- First gear of a servo's reduction, fixed on the end of a small motor's shaft.
- The shaft's end is 0.6 mm in diameter and 1.2 mm long, with a flat 0.2 mm from its axis. Below it the shaft steps out to 0.8 mm; that shoulder is the datum.
- Mating wheel: 43 teeth, module 0.15, 20°, shifted in by 0.4 module, 3.9 mm away. It is 0.5 mm wide, lies at 0.35 to 0.85 above the shoulder, and has 0.15 mm of float in all.
- Stall torque 2.45 mN m; speed up to 36,000 rpm; greased.
- 20,000 a year, none of them to be removed in service.

The 3.9 mm centres leave nine teeth at module 0.15. Even shifted out by 0.4 module, the root radius is only 0.55 mm. Round a 0.6 mm shaft that leaves 0.25 mm of hub, which would crack under a press fit once hardened.

So the bore is a D of 0.62 mm, 0.02 mm larger than the shaft, and the pinion is bonded on. The flat carries the torque; the bond takes out the play.

The pinion is 1.2 mm long, the full length of the flatted end. That covers the 0.5 mm wheel wherever it floats and gives the bond more area.

Such fine teeth and a flatted bore in one tiny piece suit metal injection moulding. The steel is 16MnCr5, case-hardened because these teeth mesh more often than any others in the train. The tooth force is small, 2.45 / 0.675 = 3.6 N. The gated face is ground afterwards.

The model, in FreeCAD:

```python
"""Motor pinion. Bonded onto the end of the motor's shaft, whose flat carries the torque; a press fit would crack the hardened hub."""

import FreeCAD as App
import Part
from FreeCAD import Vector
from math import acos, cos, pi, radians, sin, tan

MODULE, PINION, PRESSURE, SHIFT = 0.15, 9, 20, 0.4
TOOTH_DEPTH, ROOT_ROUND = 2.25, 0.38  # in modules
BOND_GAP = 0.02
MOTOR_PINION = 1.2
MOTOR_END_D = 0.6
MOTOR_FLAT = 0.2


def polar(radius, angle):
    return Vector(radius * cos(angle), radius * sin(angle), 0)


def gear_outline(module, teeth, pressure, shift):
    """Involute teeth with fully rounded roots, the first on +x."""
    pressure, pitch, tip = radians(pressure), module * teeth / 2, module * (teeth / 2 + 1 + shift)
    base, root = pitch * cos(pressure), tip - TOOTH_DEPTH * module
    thickness = module * (pi / 2 + 2 * shift * tan(pressure))
    foot = max(base, root + ROOT_ROUND * module)

    def flank(r, tooth, side):
        roll = acos(min(base / r, 1))
        return polar(r, 2 * pi * tooth / teeth + side * (thickness / 2 / pitch + tan(pressure) - pressure - tan(roll) + roll))

    def flank_edge(tooth, side):
        curve = Part.BSplineCurve()
        curve.interpolate([flank(foot + share * (tip - foot), tooth, side) for share in (0, 0.15, 0.4, 0.7, 1)])
        return curve.toShape()

    edges = []
    for k in range(teeth):
        edges += [
            flank_edge(k, -1),
            Part.Arc(flank(tip, k, -1), polar(tip, 2 * pi * k / teeth), flank(tip, k, 1)).toShape(),
            flank_edge(k, 1),
            Part.Arc(flank(foot, k, 1), polar(root, 2 * pi * (k + 0.5) / teeth), flank(foot, k + 1, -1)).toShape(),
        ]
    return Part.Face(Part.Wire(edges))


outline = gear_outline(MODULE, PINION, PRESSURE, SHIFT)
pinion = outline.extrude(Vector(0, 0, MOTOR_PINION))

bore = Part.makeCylinder((MOTOR_END_D + BOND_GAP) / 2, MOTOR_PINION)
flat = Part.makeBox(MOTOR_END_D, MOTOR_END_D, MOTOR_PINION, Vector(MOTOR_FLAT + BOND_GAP / 2, -MOTOR_END_D / 2, 0))

result = pinion.cut(bore.cut(flat))
Part.show(result)
```
